- Fixed base of a bench-top robot arm; the cables enter here. Datum: mounting face and vertical turning axis.
- Below: a plate with M10 threads on a 140 mm square and two 6 mm pins 140 mm apart. A 124 mm round sheet closes the underside with four M4 on a 114 mm circle.
- Drive unit, lowered in and screwed from below: its flange rests at 147 mm, with twelve M4 threads on an 82 mm circle. Its body is 90 mm across; a 73 mm motor hangs beneath, with a bracket down to 51 mm.
- The turning shoulder starts at 182 mm. Its stop pin, in a 14 mm sleeve, circles at radius 65.5 mm and reaches down to 150 mm. Catch it at 171.5° each way from straight ahead: 2.1 kN from the drive, 5.4 kN in a crash.
- Rear sheet panel, 96 x 124 mm: centre 77 mm up, 150 mm behind the axis, six M4.
- A 4 mm dowel on the 82 mm circle, on the left, clocks the drive. A 4 mm key laid across the seam at the back sets the shoulder's zero. The cables need a place for a tie and an M4 earth screw.
- 207 N m tilting, 137 N m twisting.
- Dry indoor use; 1,500 a year.

The base has to hold a hanging motor, leave room for cables behind it and catch a stop pin. That is a hollow shape with a deck high up inside, so I sand cast it in A356 around a core, heat-treat it and mill the seats.

The column is about 166 mm across with an 11 mm wall up to the deck. Round the upper room the stop pin's track is milled into the wall and leaves 5.9 mm at its floor and 5.3 mm at the rim. The foot is 170 mm square and 18 mm thick. At 207 N m each of the four M10 sees 207 / 0.14 / 2 = 740 N.

The drive sits on an 8 mm deck. Its twelve M4 hold 12 × 4,000 × 0.15 × 0.041 = 295 N m by friction, against 137. Their heads reach 89 mm across, so a 104 mm opening in the underside lets a driver in.

A lug stands at the back of the upper room and joins its wall. Both its ends are milled as one track, 18 mm wide, so the pin's sleeve meets a rounded face at the right angle. The rear box has a milled window for the panel.

The model, in CadQuery:

```python
"""Base."""

import math
import cadquery as cq

X, Y, Z = cq.Vector(1, 0, 0), cq.Vector(0, 1, 0), cq.Vector(0, 0, 1)
TRAVEL = 170
OVERRUN = 1.5  # degrees from the software limits to the stops
PITCH = {4: 0.7}
TAP_DRILL = {4: 3.3}
CLEAR = {4: 4.5, 10: 11}
STOCK = 1.5
LEAD_IN = 0.5  # chamfer of a seat


class PIN_SLOT:  # beyond the dowel's diameter, across and along; the flat in each end
    play, stray, flat = 0.02, 1, 0.8


class BASE:
    d, top, wall = 166, 181, 11
    foot, foot_t, corner, bolts, band, pins = 170, 18, 15, 140, 44, 70
    back, box_w, box_h, back_wall = -150, 110, 150, 9
    # floor, deck, stop lug, tongue and earth lug
    floor, hatch, deck, seat, rim, room = 12, 104, 139, 147, 156, 73
    lug, lug_top = (30, 22, 3), 162
    tongue = cq.Vector(-90, 0, 22)
    earth = cq.Vector(0, 50, 15)


class BOTTOM:
    d, recess, pcd = 124, 6, 114


class PANEL:
    z, window, screws = 77, (74, 104, 6), (84, 112)


TURRET_BACK = -80


class ZERO_NOTCH:  # a key laid across the seam between base and shoulder sets the zero of J1, the vertical axis
    width, depth, length = 4, 1.5, 5


class DOWEL_4:
    d, pressed = 4, 5


class GEAR_25:
    body, face_pcd, face_n = 90, 82, 12


MOTOR_CASE = 73


class STOP_1:
    r, out, buffer, track = 65.5, 32, 14, 18


PANEL_CENTRE = cq.Vector(BASE.back, 0, PANEL.z)


def facing(spot, out):
    """The workplane at spot whose z points along out."""
    return cq.Workplane(cq.Plane(spot, Y if abs(out.x) > 0.9 else X, out))


def rounds(spot, out, d, length, draft):
    """A drafted round boss that stands on the spot."""
    end = d / 2 - length * math.tan(math.radians(draft))
    return cq.Workplane(obj=cq.Solid.makeCone(d / 2, end, length, spot, out))


def slab(spot, out, size, length, draft=0):
    """A rounded rectangle (width, height, corner) that stands on the spot."""
    width, height, corner = size
    outline = cq.Sketch().rect(width, height).vertices().fillet(corner)
    return facing(spot, out).placeSketch(outline).extrude(length, taper=draft)


def turn(profile):
    """Revolves (radius, z) points about z."""
    return cq.Workplane("XZ").polyline(profile).close().revolve(360, (0, 0, 0), (0, 1, 0))


def drilled(at, d, depth):
    """Holes down from the points of a workplane."""
    return at.circle(d / 2).extrude(-depth)


def tapped(at, d, depth):
    """Tapped holes; the drill goes two pitches deeper."""
    return drilled(at, d, depth).union(drilled(at, TAP_DRILL[d], depth + 2 * PITCH[d]))


def reamed(at, d, depth):
    """Reamed holes; the drill goes 1 mm deeper."""
    return drilled(at, d, depth).union(drilled(at, round(d - 0.2, 1), depth + 1))


def base_form():
    b = BASE
    # connector box
    form = slab(X * ((b.back - 4) / 2), Z, (4 - b.back, b.box_w, 10), b.box_h, draft=1)
    form = form.faces(">Z").edges().fillet(8)
    form = form.union(rounds(Z * -STOCK, Z, b.d, b.top + 2 * STOCK, draft=1))
    # label bands
    form = form.union(slab(Z * 0, Z, (b.band, b.d + 1, 5), b.top - 5, draft=1))
    # foot, under the round body and the connector box
    half, side, back = b.foot / 2, b.box_w / 2 + 1, b.back - 4.7
    outline = (
        cq.Sketch()
        .polygon([
            (half, -half), (half, half), (-half, half), (-half, side), (back, side),
            (back, -side), (-half, -side), (-half, -half), (half, -half),
        ])
        .vertices(">X or >Y or <Y")
        .fillet(b.corner)
        .reset()
        .vertices("<X")
        .fillet(10)
        .reset()
    )
    foot = facing(Z * -STOCK, Z).placeSketch(outline).extrude(b.foot_t + STOCK, taper=1.5)
    return form.union(foot)


def base_core():
    b = BASE
    core = rounds(Z * b.floor, Z, b.d - 2 * b.wall, b.deck - b.floor, draft=1).union(
        slab(
            cq.Vector((b.back + b.back_wall) / 2, 0, b.floor), Z,
            (-b.back - b.back_wall, b.box_w - 2 * b.wall, 8), b.deck - b.floor, draft=1,
        )
    )
    core = core.edges().filter(
        lambda e: e.BoundingBox().zlen < 1 or (e.geomType() != "LINE" and abs(e.Center().x + b.d / 3) < 10)
    ).fillet(4)
    width, height, corner = PANEL.window
    core = core.union(
        slab(PANEL_CENTRE - X * 6, X, (width - 2 * STOCK, height - 2 * STOCK, corner), b.back_wall + 10)
    )
    # hatch and lower print
    core = core.union(rounds(Z * (b.floor + 1), -Z, b.hatch + 1, b.floor + 20, draft=2))
    room, seat, way = b.room, GEAR_25.body / 2 - 2, MOTOR_CASE / 2 - STOCK
    # round boss under the deck, with stock on its face
    core = core.cut(rounds(Z * (b.deck - STOCK), Z, GEAR_25.face_pcd + 20, 1 + STOCK, draft=-2))
    # post, with a tongue for the harness tie
    core = core.cut(slab(b.tongue + Z * 3, -Z, (8, 14, 3), 15, draft=-3))
    core = core.cut(slab(b.tongue, X, (9, 5, 2), 22))
    # lug for the earth screw, on the hatch's rim
    core = core.cut(slab(b.earth + cq.Vector(0, 5, -5), Z, (10, 20, 4.9), 14, draft=1))
    # deck, reducer room and upper print
    core = core.union(turn([
        (0, b.deck - 3), (way, b.deck - 3), (way, b.seat + STOCK), (seat, b.seat + STOCK), (seat, b.rim + STOCK),
        (seat + 8, b.rim + STOCK), (seat + 10, b.seat + 2), (seat + 12, b.seat), (room - 3, b.seat), (room, b.seat + 3),
        (room, b.top + STOCK), (room - 2, b.top + 25), (0, b.top + 25),
    ]))
    # the ends of J1's stop track are milled in this lug
    return core.cut(slab(cq.Vector(2 - STOP_1.r, 0, b.seat - 1), Z, b.lug, b.lug_top - b.seat + 1))


def stop_track():
    """An arc slot with round ends, further than the stops by an arc at the stop's radius."""
    s = STOP_1
    end = math.radians(TRAVEL + OVERRUN) + (s.buffer - s.track) / 2 / s.r
    inner, outer = s.r - s.track / 2, s.r + s.track / 2

    def polar(r, angle):
        return (r * math.cos(angle), r * math.sin(angle))

    return (
        cq.Workplane("XY", origin=(0, 0, BASE.top))
        .moveTo(*polar(outer, -end))
        .threePointArc((outer, 0), polar(outer, end))
        .tangentArcPoint(polar(inner, end), relative=False)
        .threePointArc((inner, 0), polar(inner, -end))
        .tangentArcPoint(polar(outer, -end), relative=False)
        .close()
        .extrude(-(s.out + 0.5))
    )


base = base_form().cut(base_core())
base = base.intersect(
    cq.Workplane("XY", origin=(BASE.back, 0, 0)).box(300, 300, BASE.top, centered=(False, True, False))
)

# plate recess and screws
base = base.cut(drilled(facing(Z * 0, -Z), BOTTOM.d + 1, BOTTOM.recess))
plate_screws = facing(Z * BOTTOM.recess, -Z).polarArray(BOTTOM.pcd / 2, 45, 360, 4)
base = base.cut(tapped(plate_screws, 4, BASE.floor - BOTTOM.recess + 1.5))

# foot bolts, pin and pin slot
foot_bolts = facing(Z * 0, -Z).rarray(BASE.bolts, BASE.bolts, 2, 2)
base = base.cut(drilled(foot_bolts, CLEAR[10], BASE.foot_t + 3))
base = base.cut(reamed(facing(Y * BASE.pins, -Z), 6, 7))
slot_width = 6 + PIN_SLOT.play
base = base.cut(
    slab(Y * -BASE.pins, Z, (slot_width, 6 + PIN_SLOT.stray, (slot_width - PIN_SLOT.flat) / 2), 7)
)

# bare metal for an earth screw
earth_face = cq.Vector(BASE.earth.x, BASE.earth.y, BOTTOM.recess)
base = base.cut(drilled(facing(earth_face, -Z), 12, BASE.earth.z - BOTTOM.recess))
base = base.cut(tapped(facing(BASE.earth, -Z), 4, 11.5))

# deck face and stop track
base = base.cut(drilled(facing(Z * (BASE.lug_top + 1), Z), GEAR_25.body + 18, BASE.lug_top + 1 - BASE.rim))
base = base.cut(stop_track())

# screw head faces
head_faces = facing(Z * (BASE.deck - STOCK - 1), -Z).polarArray(GEAR_25.face_pcd / 2, 15, 360, GEAR_25.face_n)
base = base.cut(drilled(head_faces, 14, STOCK + 1))

# motor way and reducer pilot
base = base.cut(
    drilled(facing(Z * (BASE.seat + STOCK + 1), Z), MOTOR_CASE + 1, BASE.seat - BASE.deck + 2 * STOCK + 1.5)
)
pilot = GEAR_25.body / 2
base = base.cut(turn([
    (0, BASE.seat), (pilot, BASE.seat), (pilot, BASE.rim - LEAD_IN), (pilot + LEAD_IN, BASE.rim), (0, BASE.rim),
]))

# reducer screws and motor dowel
reducer_screws = facing(Z * BASE.seat, Z).polarArray(GEAR_25.face_pcd / 2, 15, 360, GEAR_25.face_n)
base = base.cut(drilled(reducer_screws, CLEAR[4], BASE.seat - BASE.deck + 1))
base = base.cut(
    reamed(facing(cq.Vector(0, GEAR_25.face_pcd / 2, BASE.seat), Z), DOWEL_4.d, DOWEL_4.pressed)
)

# zero notch
notch = cq.Vector(TURRET_BACK - 5 + ZERO_NOTCH.depth, 0, BASE.top - ZERO_NOTCH.length)
base = base.cut(slab(notch, Z, (10, ZERO_NOTCH.width, 1.9), ZERO_NOTCH.length))

# panel window and screws
base = base.cut(slab(PANEL_CENTRE, X, PANEL.window, BASE.back_wall + 4))
panel_screws = facing(PANEL_CENTRE, -X).rarray(PANEL.screws[0], PANEL.screws[1] / 2, 2, 3)
base = base.cut(tapped(panel_screws, 4, 8))

result = base
```
